Each rear wheel of a toy dog runs free on a short axle of its own, beside a hollow dome in the body. 200,000 a year.

Distances are from the dog's middle.

- Inner bearing wall: 21.8 to 23.4 mm. Outer one: 27.6 to 29.4 mm. Both have plain 3.2 mm bores in ABS.
- Wheel: acetal, with a blind bore of 2.92 mm from 29.65 to 36.6 mm. It must not turn or creep on the axle. The middle of its tread lies at 33.5 mm.
- Load: 25 N on the wheel, when a child leans on the dog's back.
- A child will pull at the wheel; it must stay on. End float of up to 0.6 mm is fine.
- The dome is open from above during assembly, and free inward to 17 mm.

A 3 mm steel pin suits both bores and bends little. The wheel's load acts 5 mm outside the middle of the outer wall, so the stress is 25 × 5 / 2.65 = 47 MPa, which is low for steel.

The pin is cut from wire and pointed by 0.3 mm at both ends. It is 17 mm long and runs from the bottom of the wheel's bore to 2.2 mm inside the inner wall. The wheel's end is knurled and bites in the 2.92 mm bore; the rest stays smooth for the bearings.

Something must keep it from being pulled out. A groove 0.7 mm wide and 2.3 mm across, 1.35 mm from the inner end, takes an E-clip of DIN 6799, pushed on from above. The clip, 0.6 mm thick, can move 0.25 mm before it meets the inner wall, and the wheel's hub stands 0.25 mm outside the outer one, which makes 0.5 mm of float. The groove is too deep to roll, so it is turned.

The part in OpenSCAD (millimetres):

```openscad
// Rear axle. Knurled at the wheel's end (not drawn), and grooved for its clip at the other.
// Z runs outward from its inner end, which lies 19.6 mm from the dog's middle.

$fn = 96;

AXLE_D = 3;
AXLE_L = 15;
AXLE_X = 21.6;
AXLE_POINT = 0.3;
REAR_BEARING_X = 22.6;
REAR_AXLE_L = 17;
REAR_BEARING_T = 1.6;
REAR_AXLE_X = AXLE_X + AXLE_L - REAR_AXLE_L;
AXLE_CLIP = [2.3, 6, 0.6];  // DIN 6799 2.3 as groove, outside, thick: it keeps a rear axle in, behind the inner bearing
GROOVE_W = 0.7;
GROOVE_X = REAR_BEARING_X - REAR_BEARING_T / 2 - 0.15 - GROOVE_W;

eps = 0.01;

module steel_pin(d, length, point) {
    rotate_extrude()
        polygon([
            [0, 0],
            [d / 2 - point, 0],
            [d / 2, point],
            [d / 2, length - point],
            [d / 2 - point, length],
            [0, length]
        ]);
}

module clip_groove() {
    difference() {
        cylinder(r = AXLE_D, h = GROOVE_W);
        translate([0, 0, -eps])
            cylinder(d = AXLE_CLIP[0], h = GROOVE_W + 2 * eps);
    }
}

difference() {
    steel_pin(AXLE_D, REAR_AXLE_L, AXLE_POINT);
    translate([0, 0, GROOVE_X - REAR_AXLE_X])
        clip_groove();
}
```
